A service lid for the side of a robot's pedestal. It comes off when the backup cells are changed, and it also brings in the air.

From its centre: the casting has a window 62 mm wide and 78 mm high with 9 mm corners. The flat face round it is at least 82 mm wide and 94 mm high. Four M4 screws sit at ±34 mm across and ±41 mm up. A gasket lies between.

The lid carries two air unions and a vent. Each has an M12 thread, a 19 mm round flange outside and a nut inside, 18 mm across flats and 6 mm thick. The vent's thread is only 12 mm long. On the inside, glued to the lid, are two upright AA cells in clips 17 mm wide, with a small socket under each. All of this must pass through the window.

Coolant spray, IP65. 400 a year.

Everything inside has to pass a window 62 mm wide, so the layout comes first. The three fittings stand in one column on the centre line, with a cell on either side. A nut is 20.8 mm over its corners and so reaches 10.4 mm from the centre. The clips begin at about 13 mm and end inside the window's 31 mm.

The fittings are 27 mm apart, which leaves 8 mm between flanges and about 6 mm between the nuts' corners. Their holes are 12.3 mm.

The plate is 78 × 92 mm, which gives the gasket a band 8 mm wide at the sides and 7 mm above and below. The 5 mm corners are concentric with the 4.5 mm screw holes, so 2.75 mm of metal runs evenly round each.

It is DC01 sheet, 3 mm thick. With the 6 mm nut that takes 9 of the vent's 12 mm of thread. It is laser-cut, tumbled and painted.

The model, in CadQuery:

```python
"""Side plate."""

import cadquery as cq

CLEAR = {3: 3.4, 4: 4.5, 5: 5.5, 6: 6.6, 8: 9, 12: 13.5}


def mirrored(points):
    return [(way * u, v) for u, v in points for way in ((1, -1) if u else (1,))]


def corners(u, v):
    return mirrored([(u, v), (u, -v)])


SIDE_PLATE = (78, 92, 3)
SIDE_SCREWS = corners(34, 41)
PORTS = [(0, -27), (0, 0), (0, 27)]


def plate_outline(width, height, thickness):
    return cq.Sketch().rect(width, height).vertices().fillet(5).reset()


plate = (
    cq.Workplane("XY")
    .placeSketch(plate_outline(*SIDE_PLATE))
    .extrude(SIDE_PLATE[2])
)
plate = (
    plate.faces(">Z")
    .workplane(origin=(0, 0, SIDE_PLATE[2]))
    .pushPoints(SIDE_SCREWS)
    .hole(CLEAR[4])
)
plate = (
    plate.faces(">Z")
    .workplane(origin=(0, 0, SIDE_PLATE[2]))
    .pushPoints(PORTS)
    .hole(2 * 6.15)
)

result = plate
```
